The last gear in a toy's wheel drive is also half of its slip coupling: when a child holds or pushes the wheel, it must ratchet and not break.

Positions are along the axle, from the foot's middle plane, outward positive.
- Axle: a 2.6 mm seat that the gear turns and slides on. A spring (3.6 mm outside, 8.4 free, 1.37 N/mm) stands on a collar at -9.4 and must press the gear outward with 3.3 N.
- Driving pinion: 10 teeth, module 0.5, 20°, shifted +0.3, 11.5 mm away, toothed from -5.6 to -0.2. Reduction 3.6:1.
- Wheel: a flat face at -0.58 with six radial dogs, 0.8 high, from 3.2 to 5.3 mm radius, with 45° flanks.
- Torque: 15 mN·m running, about 40 when it slips.
- Greased, indoors. 200,000 a year.

A ratio of 3.6 on ten teeth means 36 teeth. I shift them by -0.3 to match the pinion, which keeps the centres at 11.5 mm.

The spring fixes the width. It gives 3.3 N when shortened by 2.4 mm, to 6 mm, so the plain face lies at -3.4. The dogs need their root at -1.4, which leaves 2 mm for the teeth. At slip the tooth force is 40 / 9 = 4.4 N, around 13 MPa at the root, which is light for acetal. I choose acetal because the dogs and the bore have to slide.

Six dogs match the wheel's, with the same 45° ramps, so they climb over one another either way. The gear then backs off 0.8 mm against the spring and is still within the pinion's length.

A short hub inside the ring of dogs lengthens the bore to 2.8 mm. The bore is 2.68, which lets the gear slide freely.

CAD program (CadQuery, mm):

```python
"""Output gear."""

import math
import cadquery as cq

RIB_DRAFT = 0.7
MODULE, SHIFT, BACKLASH, PRESSURE_ANGLE = 0.5, 0.3, 0.04, 20
BIG_TEETH = 36
GEAR_PLAY = 0.08
HUB_D = 3.8
OUTPUT_X = (-3.4, -1.4)
DOGS, DOG_RING, DOG_HIGH, DOG_FLANK = 6, (3.2, 5.3), 0.8, 45
AXLE_D = 2.6


def tan(angle):
    return math.tan(math.radians(angle))


def polar(radius, angle):
    return radius * math.cos(math.radians(angle)), radius * math.sin(math.radians(angle))


def post(d, tip, root, draft=RIB_DRAFT):
    """A round boss of diameter d at its tip, drafted toward its root."""
    length = abs(root - tip)
    return cq.Workplane(obj=cq.Solid.makeCone(
        d / 2, d / 2 + length * tan(draft), length, cq.Vector(0, 0, tip), cq.Vector(0, 0, root - tip)
    ))


def toothed(teeth, z0, z1):
    """An involute gear with a tooth on +X. Pinions are shifted out and wheels in."""
    (shift, addendum), angle = (SHIFT, 0.85) if teeth < 17 else (-SHIFT, 1), math.radians(PRESSURE_ANGLE)
    pitch = MODULE * teeth / 2
    base, root, tip = pitch * math.cos(angle), pitch - MODULE * (1.25 - shift), pitch + MODULE * (addendum + shift)

    def roll(a):
        return math.tan(a) - a

    def half(r):
        return math.degrees(
            (math.pi / 2 + 2 * shift * math.tan(angle)) / teeth
            - BACKLASH / 2 / pitch
            + roll(angle)
            - roll(math.acos(min(base / r, 1)))
        )

    outline = cq.Workplane("XY", origin=(0, 0, z0))
    for k in range(teeth):
        at = 360 * k / teeth
        rise, fall = (
            [polar(r, at + side * half(r)) for r in (root, base, (base + tip) / 2, tip)] for side in (-1, 1)
        )
        outline = outline.lineTo(*rise[0]) if k else outline.moveTo(*rise[0])
        outline = (
            outline.lineTo(*rise[1])
            .threePointArc(rise[2], rise[3])
            .lineTo(*fall[3])
            .threePointArc(fall[2], fall[1])
            .lineTo(*fall[0])
        )
    return outline.close().extrude(z1 - z0)


def dog(z0, z1):
    """A ramped dog of the slip coupling, on +X."""
    slope, under = tan(DOG_FLANK), z0 - 0.1
    ends = []
    for r in DOG_RING:
        middle = r * tan(90 / DOGS) - 0.01
        root, tip = middle + slope * (DOG_HIGH / 2 + 0.1), middle - slope * DOG_HIGH / 2
        points = [(r, -root, under), (r, root, under), (r, tip, z1), (r, -tip, z1)]
        ends.append(cq.Wire.makePolygon([cq.Vector(*p) for p in points], close=True))
    return cq.Workplane(obj=cq.Solid.makeLoft(ends, True))


gear = toothed(BIG_TEETH, *OUTPUT_X)
for k in range(DOGS):
    gear = gear.union(dog(OUTPUT_X[1], OUTPUT_X[1] + DOG_HIGH).rotate((0, 0, 0), (0, 0, 1), 360 * k / DOGS))
gear = gear.union(post(HUB_D + 1, OUTPUT_X[1] + DOG_HIGH, OUTPUT_X[0] + 1))
gear = gear.faces("<Z").workplane(origin=(0, 0, 0)).hole(AXLE_D + GEAR_PLAY)

result = gear
```
